The feedback cable of a servo motor ends in a bought nine-way plug that has no strain relief. Two pieces, closed round its back end, should supply it, so that a tug on the cable never reaches the crimps. One pattern for both would be welcome: 200,000 pieces a year.

Put the datum on the cable's axis where it enters, with y toward the mating end and the joint between the pieces at z = 0.

- Cable: 6.5 mm over the jacket.
- Plug: body 14 x 14 mm, rear face at y = 17. A flange there is 15.8 wide in x, 14 high and 1.2 thick.
- Seven cores fan out from the jacket to a 4.2 mm grid in the plug's rear.

It lies in a dry cable duct, gets handled at installation, and must open again for repair with hand tools.

Turning one piece half round the cable's axis must give the other, so each half has a screw seat on one side and a nut pocket on the other, 6.5 mm off the axis. Both seats are 4.2 mm from the joint: 8.4 mm of grip plus a 1.6 nut suits an M2 x 10 screw. The hexagon is 4.15 across flats and keeps the nut from turning.

I mould it in PA6-GF30, parted on the joint face, without slides. Walls round the room are about 1.5 mm. The clamp end is solid, 3 mm over the trough and a little more beside it, so it cools last and may show sink marks. I therefore gate it there, on the rear face beside the cable entry, so that it can be packed until it has set.

The jacket lies in a 6 mm trough with two ridges narrowed to 5.2, which bite into it right beside the screws. Past y = 7.6 the room widens to 16.4 mm for the cores, and the outside rises from 6 to 9 mm.

The plug's flange sits between two inner ribs ending at 16.8 and the front wall at 18.5. Pushing or pulling the plug therefore loads the shell. Three ribs across the slope give fingers a hold.

CAD program (FreeCAD, mm):

```python
"""Plug shell."""

import math

import FreeCAD as App
import Part
from FreeCAD import Vector

CLEARANCE = {2: 2.4, 2.5: 2.9, 3: 3.4}
MOULDED_PLAY = 0.15
SADDLE_GRIP = 0.5
RIDGE_GRIP = 1.3
CLAMP_L = 4.3
RIDGE_AT = 1
RIDGE_W = 0.6
ENCODER_CAP = dict(
    corners=((-12.3, -8.8), (4.8, -8.8), (12.3, -1.3), (12.3, 8.8), (-12.3, 8.8)), height=10.9, ledge=8,
    screws=((-8.8, -5.3), (8.8, 5.3)), exit=(8.55, -5.05, 4.8), heading=45, cable=6.5, corner_notches=True)
SHELL_W, SHELL_L, SHELL_FRONT_H, SHELL_REAR_H, SHELL_SLOPE, SHELL_WALL = 19.4, 20, 9, 6, (7.6, 14), 1.5
SHELL_SCREW, SHELL_SEAT_H, SHELL_RIB = (6.5, 3.9), 4.2, (3.6, 1)
SHELL_CLAMP_FROM, GRIP_RIBS, GRIP_RIB_PITCH, GRIP_RIB_L, GRIP_RIB_R = 2.9, 3, 1.7, 15, 0.55
SIGNAL_PLUG_W = 14
SIGNAL_PLUG_Y = 17


def rectangle(x, y, z, width, length, radius=0):
    """A wire round (x, y) at height z, with rounded corners if a radius is given."""
    a, b = width / 2, length / 2
    if not radius:
        corners = [Vector(x + i * a, y + j * b, z) for i, j in ((1, 1), (-1, 1), (-1, -1), (1, -1), (1, 1))]
        return Part.makePolygon(corners)
    i, j = a - radius, b - radius
    up = Vector(0, 0, 1)
    return Part.Wire([
        Part.makeCircle(radius, Vector(x + i, y + j, z), up, 0, 90),
        Part.makeLine(Vector(x + i, y + b, z), Vector(x - i, y + b, z)),
        Part.makeCircle(radius, Vector(x - i, y + j, z), up, 90, 180),
        Part.makeLine(Vector(x - a, y + j, z), Vector(x - a, y - j, z)),
        Part.makeCircle(radius, Vector(x - i, y - j, z), up, 180, 270),
        Part.makeLine(Vector(x - i, y - b, z), Vector(x + i, y - b, z)),
        Part.makeCircle(radius, Vector(x + i, y - j, z), up, 270, 360),
        Part.makeLine(Vector(x + a, y - j, z), Vector(x + a, y + j, z)),
    ])


def tapered_block(x, y, width, length, height, radius=0, taper=1):
    """A block on z = 0 whose sides lean inwards by the taper, in degrees."""
    inset = height * math.tan(math.radians(taper))
    top_radius = radius - inset if radius else 0
    return Part.makeLoft([
        rectangle(x, y, 0, width, length, radius),
        rectangle(x, y, height, width - 2 * inset, length - 2 * inset, top_radius),
    ], True, True)


def across(*points):
    """A prism right across the shell, from (y, z) corners."""
    corners = [Vector(-SHELL_W, y, z) for y, z in points]
    return Part.Face(Part.makePolygon(corners + corners[:1])).extrude(Vector(2 * SHELL_W, 0, 0))


def half_section(*points):
    """A profile to revolve about z, from (radius, z) corners."""
    corners = [Vector(0, radius, z) for radius, z in points]
    return Part.Face(Part.makePolygon(corners + corners[:1]))


def clamp_bore(cable, before, after):
    """Along z from 0: a trough a little narrower than the cable, with two ridges that bite into its jacket."""
    r, crest = (cable - SADDLE_GRIP) / 2, (cable - RIDGE_GRIP) / 2
    ridges = [(radius, middle + step) for middle in (RIDGE_AT, CLAMP_L - RIDGE_AT)
              for radius, step in ((r, -RIDGE_W), (crest, -RIDGE_W / 2), (crest, RIDGE_W / 2), (r, RIDGE_W))]
    section = half_section((0, -before), (r, -before), *ridges, (r, CLAMP_L + after), (0, CLAMP_L + after))
    return section.revolve(Vector(0, 0, 0), Vector(0, 0, 1), 360)


def shell_outside():
    outside = tapered_block(0, SHELL_L / 2, SHELL_W, SHELL_L, SHELL_FRONT_H, 0.6)
    outside = outside.cut(across(
        (-1, SHELL_REAR_H), (SHELL_SLOPE[0], SHELL_REAR_H), (SHELL_SLOPE[1], SHELL_FRONT_H), (-1, SHELL_FRONT_H)))

    x, y = SHELL_SCREW
    seat_depth = SHELL_REAR_H - SHELL_SEAT_H
    head_seat = Part.makeCylinder(2.2, seat_depth, Vector(-x, y, SHELL_SEAT_H))
    nut_r = (4 + MOULDED_PLAY) / 2 / math.cos(math.radians(30))
    corners = [Vector(x + nut_r * math.cos(math.radians(30 + 60 * k)),
                      y + nut_r * math.sin(math.radians(30 + 60 * k)), SHELL_SEAT_H) for k in range(6)]
    nut_seat = Part.Face(Part.makePolygon(corners + corners[:1])).extrude(Vector(0, 0, seat_depth))
    outside = outside.cut(head_seat).cut(nut_seat)

    foot, top = Vector(0, SHELL_SLOPE[0], SHELL_REAR_H), Vector(0, SHELL_SLOPE[1], SHELL_FRONT_H)
    middle = (foot + top) * 0.5
    along = (top - foot) * (1 / (top - foot).Length)
    ribs = []  # grip ribs across the slope
    for k in range(GRIP_RIBS):
        centre = middle + along * (GRIP_RIB_PITCH * (k - (GRIP_RIBS - 1) / 2)) - Vector(0, 0, 0.33)
        ribs.append(Part.makeCylinder(
            GRIP_RIB_R, GRIP_RIB_L, centre + Vector(GRIP_RIB_L / 2, 0, 0), Vector(-1, 0, 0)))
    return outside.multiFuse(ribs).removeSplitter()


def make_plug_shell():
    """One half of the encoder plug's cable clamp; two like halves close round the plug's rear flange."""
    room_w, roof, mouth = SHELL_W - 2 * SHELL_WALL, SHELL_FRONT_H - SHELL_WALL, SIGNAL_PLUG_W + 0.3
    start, end = SHELL_SLOPE[0], SIGNAL_PLUG_Y + 1.5
    room = tapered_block(0, (start + end) / 2, room_w, end - start, roof, 0.6)
    for x in (-room_w / 2, room_w / 2):  # ribs that push the plug home
        room = room.cut(tapered_block(x, SIGNAL_PLUG_Y - 0.2 - SHELL_RIB[1] / 2, *SHELL_RIB, roof, 0.3, taper=-1))
    room = room.cut(across(
        (0, SHELL_REAR_H - SHELL_WALL), (start, SHELL_REAR_H - SHELL_WALL), (SHELL_SLOPE[1], roof), (0, roof)))

    shell = shell_outside().cut(room)
    shell = shell.cut(tapered_block(0, SHELL_L - 1, mouth + 0.25, 4, mouth / 2))
    # cable entry, and the saddle that grips the jacket
    shell = shell.cut(tapered_block(0, 0.5, 8.6, 4, 3.7))
    bore = clamp_bore(ENCODER_CAP["cable"], SHELL_CLAMP_FROM, 1.5)
    bore.Placement = App.Placement(Vector(0, SHELL_CLAMP_FROM, 0), App.Rotation(Vector(1, 0, 0), -90))
    shell = shell.cut(bore)
    for x in (SHELL_SCREW[0], -SHELL_SCREW[0]):
        shell = shell.cut(Part.makeCone(
            CLEARANCE[2] / 2, CLEARANCE[2] / 2 - 0.08, SHELL_SEAT_H, Vector(x, SHELL_SCREW[1], 0)))
    return shell


result = make_plug_shell()
Part.show(result)
```
